A tubular steel post, 47.6 mm outside and 41.6 mm inside, carries an operator's console. It stands midway between two level, parallel beams, and this part joins it to them. The beams are 40 mm wide, with centre lines 75 mm either side of the post's axis, and each has a T-slot for M8 along the middle of its top. Someone leaning on the console puts up to 98 N m on the joint from any direction, besides about 70 N of weight. Two 7 mm cables come down inside the post and must go on below. The part must not stand out past the beams' outer edges. One goes on each machine, 60 a year, indoors.

The post is steel, so a steel plate can be welded straight to it. S235, laser-cut flat, needs no machining; it is powder-coated together with the post.

The plate is 186 mm across the beams, 2 mm inside their outer edges, and 94 mm along them. Four 9 mm holes take M8 screws on the slot lines, 64 mm apart along each beam, so that the plate also resists a sideways push.

Thickness follows from the moment. Pushed across the beams, each pair of screws takes 98/0.15 = 653 N, 51 mm from the tube's wall. That is 33 N m on a section of 94 × 6.35 mm, or 53 MPa, well under the 235 MPa yield.

A 30 mm hole inside the tube passes the cables and leaves room for an edge grommet.

CAD program (CadQuery, mm):

```python
"""Post foot."""

import cadquery as cq

SIDES = (-1, 1)
CLEARANCE = {3: 3.4, 4: 4.5, 5: 5.5, 6: 6.6, 8: 9}
PROFILE = 40
HALF = PROFILE / 2
CABINET_D = 480
POST_Y = CABINET_D / 2 - HALF
BEAM_YS = (70, POST_Y)
MAST_Y = sum(BEAM_YS) / 2
MAST_FOOT_W, MAST_FOOT_D, MAST_FOOT_T, MAST_FOOT_PITCH = 94, 186, 6.35, 64
MAST_SCREWS = [(s * MAST_FOOT_PITCH / 2, y - MAST_Y) for s in SIDES for y in BEAM_YS]
CABLE_WAY = 30

result = (
    cq.Workplane("XY")
    .rect(MAST_FOOT_W, MAST_FOOT_D)
    .extrude(MAST_FOOT_T)
    .edges("|Z")
    .fillet(3)
    .faces(">Z")
    .workplane(origin=(0, 0, MAST_FOOT_T))
    .hole(CABLE_WAY)
    .pushPoints(MAST_SCREWS)
    .hole(CLEARANCE[8])
)
```
